Hold the positive pole of a sealed battery cell in its aluminium lid, and keep the two metals apart. Heights are from the lid's top face, on the pole's axis.

- Pole: aluminium, with a round flange 20.4 mm across from 1.3 to 3.5 mm, then 19 mm across up to 5.4 mm. A busbar is laser welded on top, so stay below that face.
- Lid: a 22.4 mm hole, ringed by a 1 mm wall that stands from 1 to 4.3 mm. Eight radial 1.8 mm holes pierce the wall at 2.3 mm. Around it is a flat of 32.5 x 42.5 mm at 1 mm.
- Seal: rubber, 17.6 mm outside and 14 mm inside, squeezed from 2.7 to 2 mm between the flange and a metal ring at -0.7 mm. It needs room to spread.

The seal lifts the pole with an estimated 450 N. Gas adds up to 1 MPa over the lid's hole. Yearly need: 1,000,000.

The collar must grip two metal parts without play and insulate them, so it is moulded round both in one shot. PPS-GF40 stands the heat of the busbar weld and stays stiff under load.

Plastic flows through the lid's eight holes and forms pins. Gas lifts with 394 N (1 MPa over 22.4 mm) and the seal with 450 N. The pins shear at both faces of the wall, 41 mm² in all: 844 / 41 = 21 MPa.

Above the flange, 1.6 mm of plastic overlaps its shoulder by 0.7 mm and keeps the pole down. Below, a 19.6 mm bore leaves a 0.4 mm ledge under the flange. The squeezed seal spreads to about 18.7 mm, so it still has room.

The top ends at 5.1 mm, 0.3 mm below the weld face. The upper part is 26.4 mm across, which puts 1 mm outside the lid's wall, and has 1° of draft. The base is 29 mm across. Its two dimpled ears lie at 45° to the flat's sides, where they add nothing to its width.

The part in CadQuery (millimetres):

```python
"""Positive collar."""

import cadquery as cq

POLE_TOP = 5.4
LID = 2
PAD_H = 1
NECK_D, NECK_WALL, NECK_H = 22.4, 1, 3.3  # raised ring round each pole
KEYS, KEY_D, KEY_Z = 8, 1.8, 2.3  # radial holes in it that the collar flows through
KEY_START = 180 / KEYS  # they straddle the collar's gate and its weld line
RECESS = 0.3  # coined under the lid; centres each retaining ring
RING_Z = PAD_H - LID + RECESS
GLAND = 2
FACE_D, EDGE_R = 19, 0.3
FLANGE_D, FLANGE_Z, FLANGE_TOP = 20.4, RING_Z + GLAND, 3.5
BASE_D, BASE_TOP, COLLAR_D, COLLAR_TOP, COLLAR_BORE = 29, 2.8, 26.4, 5.1, 19.6
EAR_D, EAR_AT, EAR_ANGLE, DIMPLE_D, DIMPLE_H = 5.5, 16.5, 45, 2, 0.3
DRAFT = 0.5


def disc(d, bottom, top):
    """A round disc on the pole's axis."""
    return cq.Workplane("XY", origin=(0, 0, bottom)).circle(d / 2).extrude(top - bottom)


def neck():
    """The lid's raised ring with its key holes."""
    ring = (
        cq.Workplane("XY", origin=(0, 0, PAD_H))
        .circle(NECK_D / 2 + NECK_WALL)
        .circle(NECK_D / 2)
        .extrude(NECK_H)
    )
    key = (
        cq.Workplane("YZ", origin=(NECK_D / 2 - 2 * NECK_WALL, 0, KEY_Z))
        .circle(KEY_D / 2)
        .extrude(4 * NECK_WALL)
    )
    for i in range(KEYS):
        ring = ring.cut(key.rotate((0, 0, 0), (0, 0, 1), KEY_START + i * 360 / KEYS))
    return ring


def make_positive_pole():
    """The pole's flange and face."""
    return disc(FLANGE_D, FLANGE_Z, FLANGE_TOP).union(disc(FACE_D, FLANGE_Z, POLE_TOP))


# The collar's base with its two ears
ears = (
    cq.Workplane("XY", origin=(0, 0, PAD_H))
    .slot2D(2 * EAR_AT + EAR_D, EAR_D, EAR_ANGLE)
    .extrude(BASE_TOP - PAD_H)
)
base = disc(BASE_D, PAD_H, BASE_TOP).union(ears).faces(">Z").edges().fillet(EDGE_R)

upper = (
    cq.Workplane("XY", origin=(0, 0, BASE_TOP))
    .circle(COLLAR_D / 2)
    .extrude(COLLAR_TOP - BASE_TOP, taper=2 * DRAFT)
    .faces(">Z")
    .edges()
    .fillet(EDGE_R)
)

dimples = (
    cq.Workplane("XY", origin=(0, 0, BASE_TOP))
    .polarArray(EAR_AT, EAR_ANGLE, 360, 2)
    .circle(DIMPLE_D / 2)
    .extrude(-DIMPLE_H)
)

collar = (
    base.union(upper)
    .cut(dimples)
    .union(disc(NECK_D, RING_Z, PAD_H))  # lines the lid's hole
    .cut(disc(COLLAR_BORE, RING_Z, FLANGE_Z))
    .cut(neck())
    .cut(make_positive_pole())
)

result = collar
```
